A toy drone stands on one leg under each rotor pod. The same leg houses the lower end of the drive motor and a lamp. Datum: the pod floor that the leg's top bears on (z = 0) and the rotor axis (x = 0, outward positive).

- Ground is at z = -26.
- Two 1.4 mm screws come down through the floor at x = -0.5, y = ±4.7, and reach 3.8 mm below it.
- The motor, 7 mm across, hangs at x = -8.55 down to z = -15.5. It warms up and needs air, and must not slip down by more than 0.5 mm. Its two 0.7 mm wires loop 2.8 mm below it and rise between the can and the leg's inner side. Its holder, 8.8 mm across, and a 5.8 mm bearing tube on the rotor axis reach z = -4.8.
- An oval lamp lens, 14.8 x 9 x 1.1 mm with a 5.5 mm tube on its back, must face outward.
- Landing load: 16 N upward at the foot.
- 200,000 a year, one design for all corners.

The leg has to be hollow for the motor and stiff for the landing, so it is a tapered ABS cup with 1.0 mm walls, moulded open end up and drawn off its core. Just above and below the lens the wall grows to about 2 mm, and its outside may show a sink there.

The inner side is nearly upright beside the motor, and the outer side slopes to carry the lens. The foot's centre is at x = -9.9, inside the top's outline of -15.1 to 7.6. A 16 N landing therefore presses the rim against the pod floor and does not pull on the screws.

Two ribs end 0.35 mm below the motor and catch it if its grip slackens. The 4 mm between them lets its wires through. Three 1.3 mm slots on each side let air past the can; one slide a side forms them.

The lens sits in a recess 0.2 mm larger than itself, with a 10.6 x 6.2 mm window behind, which leaves a ledge to glue to. Its upper end is cut level so that a third slide can draw straight out.

Two bosses with 1.1 mm pilots take the screws.

CAD program (CadQuery, mm):

```python
"""Leg. Here z = 0 is the ground. The brief's datum, the underside of the pod floor, lies at LEG_TOP (z = 26); POD_FLOOR is that floor's upper face."""

import math
import cadquery as cq

WALL = 1.0
DRAFT = 0.7
VENT_W = 1.3
SCREW_L = 5
PILOT = 1.1
BOSS = 3.1
LEG_SCREW = (-0.5, 4.7)
RIB = 1.0
LEG = [(0, -13.2, -6.5, 3.4, 3.4, 2), (1, -13.8, -5.4, 3.95, 4.1, 2), (5, -14.1, -2.3, 4.2, 5, 2.4), (10, -14.3, 0.7, 4.5, 5.8, 2.7),
       (15, -14.6, 3.3, 4.9, 6.4, 2.7), (20, -14.8, 5.5, 5.3, 7, 2.6), (26, -15.1, 7.6, 5.6, 7.7, 2.4)]
LEG_TOP = LEG[-1][0]
POD_FLOOR = LEG_TOP + 1.2
LEG_SLOTS = [(-11.7 + 3.45 * k, 14 + 4 * k) for k in range(3)]  # (x, lower end)
LEG_SLOT_TOP = 25.1
LENS, LENS_T, LENS_X, LENS_Z, LENS_TILT = (14.8, 9), 1.1, 1.3, 12, 29
LENS_WINDOW = (10.6, 6.2)
MODULE = 0.3
PINION_TEETH = 9
WHEEL_TEETH = 48
CENTRES = MODULE * (PINION_TEETH + WHEEL_TEETH) / 2
MOTOR_L = 20
MOTOR_Z = 30.5
MOTOR_REST = MOTOR_Z - MOTOR_L - 0.35
LENS_PLANE = cq.Plane(origin=(LENS_X, 0, LENS_Z),
                      xDir=(math.sin(math.radians(LENS_TILT)), 0, math.cos(math.radians(LENS_TILT))),
                      normal=(math.cos(math.radians(LENS_TILT)), 0, -math.sin(math.radians(LENS_TILT))))


def through(rows, x, column=1):
    """The value at x on a smooth curve through the rows that never overshoots them."""
    xs, ys = [r[0] for r in rows], [r[column] for r in rows]
    rates = [(ys[k + 1] - ys[k]) / (xs[k + 1] - xs[k]) for k in range(len(xs) - 1)]
    slopes = [rates[0], *(2 * p * q / (p + q) if p * q > 0 else 0 for p, q in zip(rates, rates[1:])), rates[-1]]
    k = min(max(sum(v <= x for v in xs) - 1, 0), len(rates) - 1)
    h = xs[k + 1] - xs[k]
    t = min(max((x - xs[k]) / h, 0), 1)
    return (1 + 2 * t) * (1 - t) ** 2 * ys[k] + t * (1 - t) ** 2 * h * slopes[k] + t * t * (3 - 2 * t) * ys[k + 1] + t * t * (t - 1) * h * slopes[k + 1]


def polar(radius, angle):
    return radius * math.cos(math.radians(angle)), radius * math.sin(math.radians(angle))


def peg(x, y, d, tip, root):
    """A round boss along z, d across at its tip and drafted toward its root."""
    length = abs(root - tip)
    return cq.Workplane(obj=cq.Solid.makeCone(d / 2, d / 2 + length * math.tan(math.radians(DRAFT)), length,
                                              cq.Vector(x, y, tip), cq.Vector(0, 0, root - tip)))


def leg_section(z, wall=0):
    inner, outer, narrow, wide, fullness = (through(LEG, z, k) for k in range(1, 6))
    spots = []
    for c, s in (polar(1, 15 * k) for k in range(24)):
        r = (abs(c) ** fullness + abs(s) ** fullness) ** (-1 / fullness)
        spots.append(cq.Vector((inner + outer) / 2 + ((outer - inner) / 2 - wall) * r * c,
                               ((narrow + wide) / 2 + (wide - narrow) / 2 * r * c - wall) * r * s, z))
    return cq.Wire.assembleEdges([cq.Edge.makeSpline(spots, periodic=True, parameters=list(range(25)))])


def leg_body(wall=0):
    levels = [wall, 2, 3.5, 5.5, 8, 11, 14, 17, 20, 23, LEG_TOP] if wall else [0, 0.8, 2, 3.5, 5.5, 8, 11, 14, 17, 20, 23, LEG_TOP]
    return cq.Workplane(obj=cq.Solid.makeLoft([leg_section(z, wall) for z in levels]))


def leg_slots():
    slots = []
    for side in (-1, 1):
        for x, low in LEG_SLOTS:
            slots.append(cq.Workplane("XZ", origin=(0, -side * 2, 0))
                         .moveTo(x, (low + LEG_SLOT_TOP) / 2)
                         .slot2D(LEG_SLOT_TOP - low, VENT_W, 90)
                         .extrude(side * 6))
    return slots


def lens_recess():
    """The lens's seat and the window in it; their upper ends lie level, so that a slide draws out along x."""
    lean = math.tan(math.radians(LENS_TILT + 2)) / 2

    def frustum(length, width, low, high):
        return (cq.Workplane(LENS_PLANE).workplane(offset=low - LENS_T)
                .moveTo(low * lean, 0)
                .ellipse(length / 2 + low * (lean + 0.03), width / 2 + low * 0.05)
                .workplane(offset=high - low)
                .moveTo(high * lean, 0)
                .ellipse(length / 2 + high * (lean + 0.03), width / 2 + high * 0.05)
                .loft(ruled=True))

    return frustum(LENS[0] + 0.2, LENS[1] + 0.2, 0, 3).union(frustum(*LENS_WINDOW, -WALL, 0))


screws = [(LEG_SCREW[0], side * LEG_SCREW[1]) for side in (-1, 1)]

room = leg_body(WALL).cut(cq.Workplane(LENS_PLANE).workplane(offset=-LENS_T - WALL).rect(100, 100).extrude(100))
for p in screws:
    room = room.cut(peg(*p, BOSS - 0.2, LEG_TOP, 4))  # screw bosses
more = 2 * MOTOR_REST * math.tan(math.radians(DRAFT))
for side in (-1, 1):
    room = room.cut(cq.Workplane("XY").center(-CENTRES, side * 4.5).rect(RIB + more, 5 + more)
                    .extrude(MOTOR_REST, taper=DRAFT))  # they keep the motor from dropping out of mesh

leg = leg_body().cut(room).cut(lens_recess())
for slot in leg_slots():
    leg = leg.cut(slot)
pilot_end = POD_FLOOR - SCREW_L - 0.6
leg = leg.cut(cq.Workplane("XY", origin=(0, 0, pilot_end)).pushPoints(screws).circle(PILOT / 2).extrude(LEG_TOP + 1 - pilot_end))

result = leg
```
